- Outer wall of a pneumatic clamp's head; it also bolts the clamp to its bracket.
- Datum: x from the piston rod's axis, y from the cylinder's flange face.
- Bracket: M8 at (25, 29) and (−20, 74); 8 H7 at (−20, 29) and (25, 74); a 2 mm shoulder at y = 82.
- Inside lies a flat plate, 68 mm wide at the neck, with a head reaching x = 63.5 and y = 164.
- Six posts with M5 threads: (±25, 9.5), (25, 51.5), (−22.5, 139.5), (52.5, 146), (52.5, 105). Nothing may stand proud of the bracket face.
- A 24.95 mm shaft passes at (31, 115). Its 32.03 mm bearing cartridge stands 3 mm into this plate and must be kept in, with its O-ring.
- 8 mm pins at (−20, 51.5) and (−24, 114); a gauge enters at (31, 148).
- Worst load: 7.3 kN along y, 110 mm beyond the shaft in x.
- Weld spatter and dust; 1,500 a year.

The bracket's holes decide the thickness. The load acts 138.5 mm from the centre of the hole pattern, a moment of about 1,010 N·m. If the screws' friction gave nothing, the two dowels would share it across 63.6 mm, and the worse one would carry 18.6 kN. On 8 mm of C45 that is 18,600 / (8 × 8) = 290 MPa.

The head needs no such bearing length, so it is milled down to 6 mm, and the step at y = 82 is the shoulder. The outline is laser-cut; holes are then drilled, reamed and countersunk on the mill.

Countersinks of 11.8 mm put the M5 heads under the surface. Around the shaft, a 32.1 mm pocket, 3 mm deep, clears the cartridge. The 3 mm left above it has a 25.4 mm hole, small enough to keep both cartridge and O-ring in. The gauge hole is 8 mm, so a pressed plug can close it after setting.

The part in CadQuery (millimetres):

```python
"""Lower plate."""

import cadquery as cq

LEAD_IN, EDGE_BREAK = 0.5, 0.3
CLEARANCE = {3: 3.4, 5: 5.5, 6: 6.6, 10: 11}
SHAFT_X, SHAFT_Y = 31, 115
CRANK = 33
NECK_W = 68
HEAD_FRONT, HEAD_UNDER, HEAD_END = 63.5, 92, 164
OUTER_T, STEP, STEP_Y = 8, 2, 82
BACK = -NECK_W / 2
HEAD_CORNERS = [(-BACK, HEAD_UNDER, 10), (HEAD_FRONT, HEAD_UNDER, 10), (HEAD_FRONT, 152, 9), (45, HEAD_END, 35), (-18.5, HEAD_END, 7), (BACK, 138, 30)]
MOUNT_X, MOUNT_Y, MOUNT_PITCH = 25, 29, 45  # side mount: two M8 and two 8 H7 holes on a 45 mm square
MOUNT_THREAD = 8
DOWEL_D = 8
DOWEL_SEAT = 7.98
MOUNT_TAPPED = [(MOUNT_X, MOUNT_Y), (MOUNT_X - MOUNT_PITCH, MOUNT_Y + MOUNT_PITCH)]
MOUNT_DOWELS = [(MOUNT_X - MOUNT_PITCH, MOUNT_Y), (MOUNT_X, MOUNT_Y + MOUNT_PITCH)]
TONGUE_POSTS = [(-MOUNT_X, 9.5), (MOUNT_X, 9.5)]
NECK_POST = (MOUNT_X, MOUNT_Y + MOUNT_PITCH / 2)
HEAD_POSTS = [(-22.5, 139.5), (52.5, 146), (52.5, 105)]
POST_THREAD = 5
SINK_D = 11.8
STACK_DOWEL = (MOUNT_X - MOUNT_PITCH, MOUNT_Y + MOUNT_PITCH / 2)
SPRING_PIN = (-24, 114)
GAUGE_HOLE = (SHAFT_X, SHAFT_Y + CRANK)  # over the lever's pin when closed; plugged after setting
SHAFT_HOLE = 25.4
CARTRIDGE_BORE = 32
CARTRIDGE_SINK = 3
CARTRIDGE_SEAT = CARTRIDGE_BORE + 0.1  # in the outer plate


def housing(thickness):
    """The housing's outline as a plate, with its (x, y, radius) corners rounded."""
    corners = [(BACK, 0), (-BACK, 0), *[(x, y) for x, y, _ in HEAD_CORNERS]]
    body = cq.Workplane("XY").polyline(corners).close().extrude(thickness)
    for x, y, radius in HEAD_CORNERS:
        corner = cq.selectors.NearestToPointSelector((x, y, thickness / 2))
        body = body.edges("|Z").edges(corner).fillet(radius)
    return body


def make_upper_plate():
    top = cq.Workplane("XY", origin=(0, 0, OUTER_T))
    head_top = cq.Workplane("XY", origin=(0, 0, OUTER_T - STEP))

    # the step is the side mount's shoulder
    step = head_top.center(0, STEP_Y).box(2 * HEAD_END, HEAD_END, STEP, centered=(True, False, False))
    plate = housing(OUTER_T).cut(step)

    plate = (
        plate.copyWorkplane(top)
        .pushPoints([*TONGUE_POSTS, NECK_POST])
        .cskHole(CLEARANCE[POST_THREAD], SINK_D, 90)
    )
    plate = (
        plate.copyWorkplane(head_top)
        .pushPoints(HEAD_POSTS)
        .cskHole(CLEARANCE[POST_THREAD], SINK_D, 90)
    )
    plate = (
        plate.copyWorkplane(top)
        .pushPoints(MOUNT_TAPPED)
        .hole(MOUNT_THREAD)
        .pushPoints([*MOUNT_DOWELS, SPRING_PIN, GAUGE_HOLE])
        .hole(DOWEL_D)
        .pushPoints([STACK_DOWEL])
        .hole(DOWEL_SEAT)
        .pushPoints([(SHAFT_X, SHAFT_Y)])
        .hole(SHAFT_HOLE)
    )
    seat = cq.Workplane("XY").center(SHAFT_X, SHAFT_Y).circle(CARTRIDGE_SEAT / 2).extrude(CARTRIDGE_SINK)
    plate = plate.cut(seat)

    shaft_rim = cq.selectors.NearestToPointSelector((SHAFT_X, SHAFT_Y, OUTER_T - STEP))
    seat_rim = cq.selectors.NearestToPointSelector((SHAFT_X, SHAFT_Y, 0))
    plate = plate.edges("%CIRCLE").edges(shaft_rim).chamfer(LEAD_IN)
    return plate.edges("%CIRCLE").edges(seat_rim).chamfer(EDGE_BREAK)


result = make_upper_plate().mirror("XY")
```
